- Closes the back of a press column that holds 220 V wiring, and carries the air valve outside. Dry workshop; 500 a year.
- Positions are (across, up) in mm from the middle of the column's foot, right as the operator in front sees it.
- The column's back is flat, 84 wide and 151 high, with a hollow 58 wide and 130 high. M4 threads: (±35.5, 30), (±26, 145).
- Valve, 0.4 kg with fittings, its lower end at height 74: M4 screws at (-13, 103.5) and (-13, 125.5).
- Valve earth stud at (13, 114.5): its nut, 7 across flats and 3.2 high, must bear on the valve's metal, and the earth wire's washer, 9 across, on the nut.
- Cable glands M12, thread 8 long, nut 4 high: (-12, 11), (18, 56). Fuse holder M12: (-20.5, 52).
- Timer spindle, 6 in diameter, at (0, 65). It is set from outside over 270 degrees and needs a scale.

A loose wire inside must not make this cover live, so I use phenolic laminate, which insulates. It is a flat sheet, routed to shape with all its holes.

- **Thickness, 3:** the earth stud's nut is 3.2 high at most and 2.9 at least, so it ends about level with the sheet. The wire's washer, 9 across, goes into the 12.2 hole and lands on metal either way. The glands' 8 mm threads still pass 1 beyond their nuts.
- **Outline, 84 × 151:** it covers the whole back and takes in the upper screws at 145.
- **Earth stud hole, 12.2:** the nut measures about 8.1 over its corners and passes with 2 to spare all round. A plain screw hole would put plastic between nut and valve.
- **Other holes:** 12.2 for the M12 threads and 4.5 for the M4 screws.
- **Timer:** the spindle turns in a hole of 7.5. Seven ticks, 0.3 deep, spread over 270 degrees round it. They end 8 from its centre, which keeps them 1 below the valve.

The model, in CadQuery:

```python
"""Rear cover. Lies flat, its outer face on z = 0: x runs across and y up from the middle of the column's foot.
Heights such as DIAL_Z count from the bench, BASE_T below that foot."""

import cadquery as cq

CLEAR = {3: 3.4, 4: 4.5, 5: 5.5, 6: 6.6, 8: 9}  # ISO 273 medium
PANEL_HOLE = 12.2
BASE_T = 16
COLUMN_W = 84
COLUMN_H = 130
PLATE_T = 13
SIDE_Y = (COLUMN_W - PLATE_T) / 2
HEAD_T = 21
COVER_T = 3
COVER_SCREW_Z = (46, 161)
COVER_SCREWS = [(j * y, z) for y, z in zip((SIDE_Y, 26), COVER_SCREW_Z) for j in (-1, 1)]
VALVE_Z = 130.5
VALVE_HOLE_Y = -13
VALVE_HOLE_Z = 11
VALVE_SCREWS = [(VALVE_HOLE_Y, VALVE_Z + k * VALVE_HOLE_Z) for k in (-1, 1)]
VALVE_EARTH_AT = (-VALVE_HOLE_Y, VALVE_Z)  # a stud in the valve's third hole; its first nut bears on the body through a wide hole in the cover
CORD_GLAND_AT, COIL_GLAND_AT, FUSE_AT = (-12, 27), (18, 72), (-20.5, 68)
DIAL_Z = 81
DIAL_HOLE = 7.5
DIAL_TICKS, DIAL_SWEEP, DIAL_TICK_R, DIAL_TICK_W, DIAL_TICK_DEPTH = 7, 270, (6, 7.5), 1, 0.3  # its scale in the cover

cover = (
    cq.Workplane("XY")
    .box(COLUMN_W, COLUMN_H + HEAD_T, COVER_T, centered=(True, False, False))
    .faces(">Z")
    .workplane(origin=(0, -BASE_T, 0))
    .pushPoints(COVER_SCREWS + VALVE_SCREWS)
    .hole(CLEAR[4])
    .pushPoints([CORD_GLAND_AT, COIL_GLAND_AT, FUSE_AT, VALVE_EARTH_AT])
    .hole(PANEL_HOLE)
    .pushPoints([(0, DIAL_Z)])
    .hole(DIAL_HOLE)
)

# On the rear cover, at the timer's spindle, with x along each tick.
dial_ticks = (
    cq.Workplane("XY", origin=(0, DIAL_Z - BASE_T, 0))
    .polarArray(sum(DIAL_TICK_R) / 2, 90 - DIAL_SWEEP / 2, DIAL_SWEEP, DIAL_TICKS)
    .slot2D(DIAL_TICK_R[1] - DIAL_TICK_R[0] + DIAL_TICK_W, DIAL_TICK_W)
    .extrude(DIAL_TICK_DEPTH)
)

result = cover.cut(dial_ticks)
```
